Two stamped levers of a hand tool lap at their pivot, and one rivet joins them for life. Taking the lapped faces as datum, the front lever is 2.45 mm thick with a 6 mm hole, and the rear one is 2.45 mm thick with a 4.1 mm hole. Plating adds 0.01 mm to every lever face.

The front lever must swing freely through 41°, shut by a spring that gives only 75 N mm. The rear lever must be held fast. We want 0.05 to 0.2 mm of end play on the front lever, straight from assembly, with nobody adjusting it. The worst squeeze puts 250 N across the joint in shear. It gets a drop of oil and lives in a damp drawer. Volume is 100,000 a year, and our rivet supplier holds lengths within 0.075 mm.

If closing the tail squeezed both levers, the weak spring couldn't shut the tool. So the rivet is stepped: a shoulder of 5.85 × 2.60 mm carries the front lever and seats on the rear one, and the tail clamps only the rear lever. End play is 2.60 − 2.47 = 0.13 mm after plating. The supplier's 0.075 mm alone puts it between 0.055 and 0.205 mm, a hair over at the extreme, and the lobe's own scatter adds to that. So the part misses the need at the supplier's usual tolerance, and that must change: the shoulder's length has to be held within 0.04 mm, by sorting if need be, and the front lever's lobe coined within 0.03 mm. Then the play is 0.13 ± 0.07 mm, or 0.06 to 0.20 mm.

It is cold headed from C10C, soft enough to spin over, and nickel plated. The tail fills the 4.1 mm hole and ends in a 6.5 × 1.5 mm closing head. In shear it sees 250/13.2 = 19 MPa, so strength decides nothing. The front head is a low dome, 9.2 mm across and 2 mm high, which overlaps the 6 mm hole by 1.6 mm all round.

The model, in CadQuery:

```python
"""Pivot rivet, as set. Origin under the front head, which is up; the levers' lapped faces lie at z = -SHOULDER_L."""

import math

import cadquery as cq

LOBE_T = 2.45  # coined, so that the strip's tolerance stays out of the end play
PIVOT_HOLE, TAIL_HOLE = 6, 4.1  # the top lever turns on the rivet's shoulder, the other is fast on its tail
PIVOT_HEAD = (9.2, 2)
HEAD_RIM = 0.3
PIVOT_TAIL = (6.5, 1.5)
END_PLAY = 0.15  # of the top lever before plating; the shoulder seats on the other lever and fixes it
SHOULDER_D, SHOULDER_L = PIVOT_HOLE - 0.15, LOBE_T + END_PLAY


def dome(head):
    """The crown of a rivet's head, from its axis to its rim."""
    r, rise = head[0] / 2, head[1] - HEAD_RIM
    radius = (r**2 + rise**2) / (2 * rise)
    half = math.atan2(rise, r)
    middle = (radius * math.sin(half), head[1] - radius * (1 - math.cos(half)))
    return cq.Workplane("XZ").moveTo(0, head[1]).threePointArc(middle, (r, HEAD_RIM))


head = PIVOT_HEAD
shank = [(SHOULDER_D, SHOULDER_L), (TAIL_HOLE, LOBE_T)]
tail = PIVOT_TAIL

corners, z = [], 0
for d, length in [*shank, tail]:
    corners += [(d / 2, z), (d / 2, z - length)]
    z -= length

result = (
    dome(head)
    .polyline([(head[0] / 2, 0), *corners, (0, z)], includeCurrent=True)
    .close()
    .revolve(360, (0, 0), (0, 1))
    .faces("<Z")
    .edges()
    .fillet(tail[1] * 2 / 3)
)
```
